The middle section of a small robot servo holds motor, gears and sensor in line, in warm, humid rooms; 10,000 are needed a year. With x from the case's centre toward the output and z up from the servo's main bottom face, it meets 35.8 × 19.5 mm covers, rebated 0.55 mm wide and 0.9 mm deep for its lips, at z 4.9 and 17.4, and holds a 12 mm motor at x −10.7 (face at z 14.4, 4 mm nose, 1.35 mm clocking hole at x −14.2), a 9 × 2.5 mm bearing at x 8.9 from z 9.3, a 10 mm potentiometer below it from z 6.3 to 8.5, whose terminal block is 5.6 mm wide and reaches x 15.9, and pins of 1.2, 1.22 and 2.0 mm at (−7.02, 3.95), (−7.76, −2.61) and (−0.41, −2.32), with feet at z 16.9, 14.9 and 10.9. Four 1.6 mm screws pass at (±15.75, ±7.6), a circuit board bears up against ledges at z 4.9, and an output lug, 15° wide, at radii 4.7 to 7.3 mm and down to z 11.8, must stop after 156° either way from its rest at 14°, against 2 N m.

Every axis the gears depend on lies in this piece, so one moulding forms the motor's seat, the lower bearing's and the pins' lower ones. PA6-GF30 is light and stiff, and the shape is cored from both ends with 0.6° of draft and 1.1 mm walls, which thin toward the lower seam, to 0.9 mm beside the motor.

Fits allow for moulding scatter and moisture. The bearing seat is 8.94 mm for a 9 mm ring. Each pin seat is 0.02 mm wider than its pin, with three flats that stand 0.025 mm into the pin and yield. Small ribs centre the potentiometer in the same way.

The motor's bore is 12.12 mm at its face, which leaves a film for epoxy. A 4.04 mm hole centres the nose, and a 1.2 mm peg clocks the can.

The stop block is 33° wide and stands opposite the lug's rest: 180 − 16.5 − 7.5 = 156° each way. It runs out to 8.4 mm radius, into the 2 mm pin's boss, and has a 0.3 mm cove under each flank.

CAD program (FreeCAD, mm):

```python
"""Middle case."""

import math

import FreeCAD as App
import Part
from FreeCAD import Vector

LENGTH, WIDTH, CORNER = 35.8, 19.5, 2.3
LOW_SEAM = 4.9
HIGH_SEAM = 17.4
SEAM_EDGE = 0.1
COVE, LEAD_IN = 0.3, 0.3  # inside radii and chamfers at the mouths of seats
DRAFT = 0.6
SLOPE = math.tan(math.radians(DRAFT))
WALL, SKIN = 1.1, 1.0  # side walls; roofs, floors and webs
LIP = 0.45
LIP_HIGH = 0.8
OUTPUT = (8.9, 0)
MOTOR = (-10.7, 0)
SCREW_INSET = 2.15
SCREW_X, SCREW_Y = LENGTH / 2 - SCREW_INSET, WIDTH / 2 - SCREW_INSET
SCREWS = [(i * SCREW_X, j * SCREW_Y) for i in (-1, 1) for j in (-1, 1)]
SCREW_CLEAR = 1.8
POST = 2.2


class Gear:
    def __init__(self, module, teeth, low):
        self.module = module
        self.teeth = teeth
        self.low = low  # height of its lower face in the case


class Cluster:
    """A wheel pressed on the flanks of its pinion's turned-down teeth, free on a fixed pin."""

    def __init__(self, wheel, pinion, pin, pin_long, boss):
        self.wheel = wheel
        self.pinion = pinion
        self.pin = pin
        self.pin_long = pin_long
        self.boss = boss  # radius round the pin's seats
        self.low = min(wheel.low, pinion.low)


FINE, COARSE = 0.3, 0.4  # modules; the two fast stages would have 0.2 and 0.25, finer than any hob here
MOTOR_PINION = Gear(FINE, 8, 17.4)
FIRST = Cluster(Gear(FINE, 28, 18.6), Gear(FINE, 9, 19.7), pin=1.2, pin_long=5.8, boss=1.6)
SECOND = Cluster(Gear(FINE, 35, 20.0), Gear(FINE, 10, 16.55), pin=1.22, pin_long=7.8, boss=1.6)
THIRD = Cluster(Gear(FINE, 39, 16.7), Gear(COARSE, 12, 13.8), pin=2, pin_long=11.8, boss=1.75)
OUTPUT_WHEEL = Gear(COARSE, 36, 13.8)
FIRST_ANGLE, THIRD_ANGLE = 47, 194  # the first pin about the motor, the third about the output
END_FLOAT, BREAK = 0.1, 0.1  # the float is at each end of a gear
PIN_TOP = 22.7
PIN_PLAY, PIN_CRUSH = 0.02, 0.025  # both seats are that much wider; each grips by three flats that yield to the moulding's scatter


def polar(radius, angle, centre=(0, 0)):
    return (centre[0] + radius * math.cos(math.radians(angle)), centre[1] + radius * math.sin(math.radians(angle)))


def bearing_to(a, b):
    return math.degrees(math.atan2(b[1] - a[1], b[0] - a[0]))


def span(pinion, wheel):
    return pinion.module * (pinion.teeth + wheel.teeth) / 2


FIRST_AT = polar(span(MOTOR_PINION, FIRST.wheel), FIRST_ANGLE, MOTOR)
THIRD_AT = polar(span(THIRD.pinion, OUTPUT_WHEEL), THIRD_ANGLE, OUTPUT)
SPAN_12, SPAN_23, SPAN_13 = span(FIRST.pinion, SECOND.wheel), span(SECOND.pinion, THIRD.wheel), math.dist(FIRST_AT, THIRD_AT)
SECOND_ANGLE = bearing_to(FIRST_AT, THIRD_AT) - math.degrees(math.acos((SPAN_12**2 + SPAN_13**2 - SPAN_23**2) / (2 * SPAN_12 * SPAN_13)))
SECOND_AT = polar(SPAN_12, SECOND_ANGLE, FIRST_AT)
TRAIN = [(FIRST, FIRST_AT), (SECOND, SECOND_AT), (THIRD, THIRD_AT)]
LOWER_BEARING, LOWER_BEARING_Z = (5, 9, 2.5), 9.3  # MR95, static rating 168 N
SEAT_HOLE = 7.5
SEAT_PRESS = 0.06  # still tight when the nylon is warm and moist; the seats' floors and the shaft's shoulders hold the rings endwise
TRAVEL, OVERRUN, LUG_ANGLE = 150, 6, 15
STOP_FROM = 4.7
BLOCK_TO = 8.4
STOP_HIGH = 2.1
STOP_ANGLE = 360 - 2 * (TRAVEL + OVERRUN) - LUG_ANGLE
MOTOR_D = 12
MOTOR_FACE = 14.4
NOSE_D = 4
PEG_X = -3.5
PEG_D = 1.2
PEG_LONG = 0.7
GLUE_GAP, NOSE_PLAY = 0.12, 0.04  # the nose centres the can; once it is home, epoxy is run in at the tube's mouth
DECK, WELL, TUBE_LOW, TUBE_BACK = 16.1, 11.5, 8, -12.6
STEP_X = MOTOR[0] + MOTOR_D / 2 + SKIN
POT_D, POT_HIGH, POT_BACK = 10, 2.2, 6.3
POT_FACE = POT_BACK + POT_HIGH
POT_BLOCK, POT_FOOT_FROM, POT_BLOCK_OUT = 5.6, 5.6, 7
POT_PIN_OUT = (POT_FOOT_FROM + POT_BLOCK_OUT) / 2
POT_RIM, POT_PLAY = 6.5, 0.1  # the pocket's mouth, and its room round and over the body
CRUSH, CRUSH_RIB = 0.04, 0.4  # three ribs centre the body and two clock its terminal block, without play
LEDGES = [(x, j * (WIDTH / 2 - WALL)) for x in (-3.2, 11.2) for j in (-1, 1)]
LEDGE_WIDE = 1.0
LEDGE_OUT = 0.9
UP = Vector(0, 0, 1)


def edges_at(shape, z):
    return [e for e in shape.Edges if abs(e.CenterOfMass.z - z) < 1e-4]


def rounded(corners, z):
    """A closed wire at height z round right-angled corners, each given as x, y and radius."""
    arcs = []
    for i, (x, y, radius) in enumerate(corners):
        before, after = corners[i - 1], corners[(i + 1) % len(corners)]
        at = Vector(x, y, z)
        back = (Vector(before[0], before[1], z) - at).normalize()
        on = (Vector(after[0], after[1], z) - at).normalize()
        arcs.append((at + back * radius, at + (back + on) * (radius * (1 - math.sqrt(0.5))), at + on * radius))
    edges = []
    for i, (start, middle, end) in enumerate(arcs):
        edges.append(Part.LineSegment(arcs[i - 1][2], start).toShape())
        edges.append(Part.Arc(start, middle, end).toShape())
    return Part.Wire(edges)


def outline(grown, z):
    """The plan of the case."""
    x, y = LENGTH / 2 + grown, WIDTH / 2 + grown
    return rounded([(i * x, j * y, CORNER + grown) for i, j in ((1, 1), (-1, 1), (-1, -1), (1, -1))], z)


def room(grown, z):
    """The plan inside the walls, with a post in each corner."""
    wall_x, wall_y = LENGTH / 2 - WALL + grown, WIDTH / 2 - WALL + grown
    post, cove = POST - grown, 2 * COVE + grown
    post_x, post_y = SCREW_X - post, SCREW_Y - post
    quarter = [(wall_x, post_y, cove), (post_x, post_y, post), (post_x, wall_y, cove)]
    turns = ((1, 1, 1), (-1, 1, -1), (-1, -1, 1), (1, -1, -1))
    return rounded([(i * x, j * y, r) for i, j, way in turns for x, y, r in quarter[::way]], z)


def drafted(plan, root, end, radius=0.0):
    """A prism on the plan that narrows by the draft from height root to height end, where its edge may be rounded."""
    prism = Part.makeLoft([plan(0, root), plan(-SLOPE * abs(end - root), end)], True, True)
    if radius:
        prism = prism.makeFillet(radius, edges_at(prism, end))
    return prism


def block(xs, ys, root, end):
    """A drafted prism on a rectangle."""
    def plan(grown, z):
        x0, x1, y0, y1 = xs[0] - grown, xs[1] + grown, ys[0] - grown, ys[1] + grown
        return Part.makePolygon([Vector(x, y, z) for x, y in ((x0, y0), (x1, y0), (x1, y1), (x0, y1), (x0, y0))])
    return drafted(plan, root, end)


def cone(at, low, low_radius, high, high_radius, seam=0):
    """An upright cone between two heights, with its seam at the given angle."""
    base = Vector(at[0], at[1], low)
    return Part.makeCone(low_radius, high_radius, high - low, base).rotated(base, UP, seam)


def boss(at, radius, root, end):
    """A pin's boss from height root to height end, with a cove round its foot."""
    way, long = (1 if end > root else -1), abs(end - root)
    cove = min(COVE, long / 2)
    bend = cove * (1 - math.sqrt(0.5))
    foot, neck = Vector(radius + cove, 0, root), Vector(radius, 0, root + way * cove)
    arc = Part.Arc(foot, Vector(radius + bend, 0, root + way * bend), neck).toShape()
    rest = [neck, Vector(radius - SLOPE * (long - cove), 0, end), Vector(0, 0, end), Vector(0, 0, root), foot]
    lines = [Part.LineSegment(a, b).toShape() for a, b in zip(rest, rest[1:])]
    part = Part.Face(Part.Wire([arc] + lines)).revolve(Vector(0, 0, 0), UP, 360)
    return part.translated(Vector(at[0], at[1], 0))


def pin_seat(gear, at, low, high):
    """A gear pin's seat, whose three flats stand into the pin by the crush."""
    corners = [Vector(*polar(2 * (gear.pin / 2 - PIN_CRUSH), angle, at), low) for angle in (0, 120, 240)]
    flats = Part.Face(Part.makePolygon(corners + corners[:1])).extrude(Vector(0, 0, high - low))
    return Part.makeCylinder((gear.pin + PIN_PLAY) / 2, high - low, Vector(*at, low)).common(flats)


def pot_mouth(inset, z):
    """The plan of the pocket's chamfered mouth, rounded by the inset where the body meets its terminal block."""
    grown = POT_PLAY + LEAD_IN
    r, half, out = POT_D / 2 + grown, POT_BLOCK / 2 + grown, POT_BLOCK_OUT + grown - inset
    angle = math.degrees(math.asin(half / r))
    meet = polar(r, angle)

    def point(x, y):
        return Vector(OUTPUT[0] + x, OUTPUT[1] + y, z)

    side = half - inset
    bend = polar(-inset, (angle + 90) / 2, meet)
    x, y = polar(r - inset, angle)
    return Part.Wire([
        Part.LineSegment(point(out, -side), point(out, side)).toShape(),
        Part.LineSegment(point(out, side), point(meet[0], side)).toShape(),
        Part.Arc(point(meet[0], side), point(*bend), point(x, y)).toShape(),
        Part.Arc(point(x, y), point(inset - r, 0), point(x, -y)).toShape(),
        Part.Arc(point(x, -y), point(bend[0], -bend[1]), point(meet[0], -side)).toShape(),
        Part.LineSegment(point(meet[0], -side), point(out, -side)).toShape(),
    ])


ceiling, seat = WELL - SKIN, (MOTOR_D + GLUE_GAP) / 2
case = drafted(outline, HIGH_SEAM, LOW_SEAM)
case = case.makeChamfer(SEAM_EDGE, edges_at(case, LOW_SEAM) + edges_at(case, HIGH_SEAM))

# Lips, gear well and lower room
low, high = LOW_SEAM - LIP_HIGH, HIGH_SEAM + LIP_HIGH
case = case.fuse(Part.Face(room(LIP, low)).extrude(Vector(0, 0, high - low))).removeSplitter()
case = case.makeChamfer(LEAD_IN / 2, edges_at(case, low) + edges_at(case, high))
case = case.cut(drafted(room, high, WELL, COVE))
case = case.cut(drafted(room, low, ceiling, COVE))

# Deck over the motor and its tube, cored out on both sides
back, side = LENGTH / 2 - WALL + 2 * BREAK, WIDTH / 2 - WALL + 2 * BREAK  # inside the walls' thickness
case = case.fuse(block((-back, STEP_X), (-side, side), WELL, DECK)).removeSplitter()
r = MOTOR_D / 2 + SKIN
tube = block((-back, TUBE_BACK), (-side, side), ceiling, TUBE_LOW)
tube = tube.fuse(cone(MOTOR, TUBE_LOW, r - SLOPE * (ceiling - TUBE_LOW), ceiling, r, 180))
tube = tube.cut(cone(MOTOR, TUBE_LOW, seat + LEAD_IN, TUBE_LOW + 2 * LEAD_IN, seat, 180))
case = case.fuse(tube).removeSplitter()
core_low, core_high = ceiling - 2 * COVE, DECK - SKIN
core_side = WIDTH / 2 - WALL - BREAK
cores = block((TUBE_BACK + 2 * BREAK, STEP_X - SKIN), (-core_side, core_side), core_low, core_high)
cores = cores.cut(cone(MOTOR, core_low, r + BREAK, core_high, r + BREAK + SLOPE * (core_high - core_low)))
case = case.cut(cores)
deep = MOTOR_FACE - LOW_SEAM + LIP_HIGH
case = case.cut(cone(MOTOR, MOTOR_FACE - deep, seat + SLOPE * deep, MOTOR_FACE, seat))
deep, sink = DECK - MOTOR_FACE, NOSE_D / 2 + 0.25
case = case.cut(Part.makeCylinder((NOSE_D + NOSE_PLAY) / 2, deep, Vector(*MOTOR, MOTOR_FACE)))
case = case.cut(cone(MOTOR, MOTOR_FACE, sink, DECK, sink - deep))
peg = Part.makeCylinder(PEG_D / 2, PEG_LONG, Vector(MOTOR[0] + PEG_X, MOTOR[1], MOTOR_FACE - PEG_LONG))
peg = peg.makeChamfer(LEAD_IN, edges_at(peg, MOTOR_FACE - PEG_LONG))
case = case.fuse(peg).removeSplitter()

# The block that the stop lug meets, with a cove under each flank
centre = Vector(*OUTPUT, WELL)
stop = Part.makeCylinder(BLOCK_TO, STOP_HIGH, centre, UP, STOP_ANGLE).cut(Part.makeCylinder(STOP_FROM, STOP_HIGH, centre))
case = case.fuse(stop.rotated(centre, UP, THIRD_ANGLE - STOP_ANGLE / 2)).removeSplitter()
flanks = [e for e in edges_at(case, WELL) if abs(e.Length - (BLOCK_TO - STOP_FROM)) < 1e-3]
case = case.makeFillet(COVE, flanks)

# Potentiometer's pocket, with two cheeks for its terminal block
r = POT_D / 2 + POT_PLAY + SKIN
cheek_y = (POT_BLOCK + 2 * POT_PLAY + SKIN) / 2
case = case.fuse(cone(OUTPUT, POT_RIM, r - SLOPE * (ceiling - POT_RIM), ceiling, r, 34)).removeSplitter()
for y in (-cheek_y, cheek_y):
    cheek = block((OUTPUT[0], LENGTH / 2 - LIP - BREAK), (y - SKIN / 2, y + SKIN / 2), ceiling, POT_RIM)
    case = case.fuse(cheek).removeSplitter()
pocket_top = POT_FACE + POT_PLAY
r, half = POT_D / 2 + POT_PLAY, POT_BLOCK / 2 + POT_PLAY
case = case.cut(cone(OUTPUT, POT_RIM, r, pocket_top, r - SLOPE * (pocket_top - POT_RIM)))
case = case.cut(block((OUTPUT[0], OUTPUT[0] + POT_BLOCK_OUT + POT_PLAY), (-half, half), POT_RIM, pocket_top))
mouth = [pot_mouth(0.002, POT_RIM), pot_mouth(2 * LEAD_IN * math.tan(math.radians(30)), POT_RIM + 2 * LEAD_IN)]
case = case.cut(Part.makeLoft(mouth, True, True)).removeSplitter()
reach = CRUSH_RIB - CRUSH
ribs = [(polar(POT_D / 2 + reach, angle, OUTPUT), angle) for angle in (60, 180, 300)]
ribs += [((OUTPUT[0] + POT_PIN_OUT, j * (POT_BLOCK / 2 + reach)), 90 * j) for j in (1, -1)]
rib_low = POT_RIM + 3 * LEAD_IN
for at, angle in ribs:
    rib = Part.makeCylinder(CRUSH_RIB, pocket_top - rib_low, Vector(*at, rib_low)).rotated(Vector(*at, 0), UP, angle)
    rib = rib.fuse(cone(at, rib_low - LEAD_IN, CRUSH_RIB / 2, rib_low, CRUSH_RIB, angle))
    case = case.fuse(rib).removeSplitter()

# Lower bearing seat
deep, sink = WELL - LOWER_BEARING_Z, LOWER_BEARING[1] / 2 + 0.15
case = case.cut(Part.makeCylinder((LOWER_BEARING[1] - SEAT_PRESS) / 2, deep, Vector(*OUTPUT, LOWER_BEARING_Z)))
case = case.cut(cone(OUTPUT, LOWER_BEARING_Z, sink - deep * math.tan(math.radians(30)), WELL, sink))
case = case.cut(Part.makeCylinder(SEAT_HOLE / 2, WELL - POT_FACE, Vector(*OUTPUT, POT_FACE)))

# Lower seats of the gear pins
case = case.fuse(boss(THIRD_AT, THIRD.boss, ceiling, PIN_TOP - THIRD.pin_long - SKIN)).removeSplitter()
for (gear, at), foot in zip(TRAIN, (DECK, DECK, WELL)):
    end = gear.low - END_FLOAT
    case = case.fuse(boss(at, gear.boss, foot, end)).removeSplitter()
    case = case.cut(pin_seat(gear, at, PIN_TOP - gear.pin_long, end))
    case = case.cut(cone(at, end - LEAD_IN - BREAK, gear.pin / 2 - BREAK, end, gear.pin / 2 + LEAD_IN))

# Ledges for the board
for x, y in LEDGES:
    ledge = block((x - LEDGE_WIDE / 2, x + LEDGE_WIDE / 2), (y - LEDGE_OUT, y + LEDGE_OUT), ceiling, LOW_SEAM)
    case = case.fuse(ledge).removeSplitter()

# Screw holes, cored from both ends
for at in SCREWS:
    r = SCREW_CLEAR / 2
    case = case.cut(cone(at, WELL, r, HIGH_SEAM, r + SLOPE * (HIGH_SEAM - WELL)))
    case = case.cut(cone(at, LOW_SEAM, r + SLOPE * (WELL - LOW_SEAM), WELL, r))

result = case.removeSplitter()
Part.show(result)
```
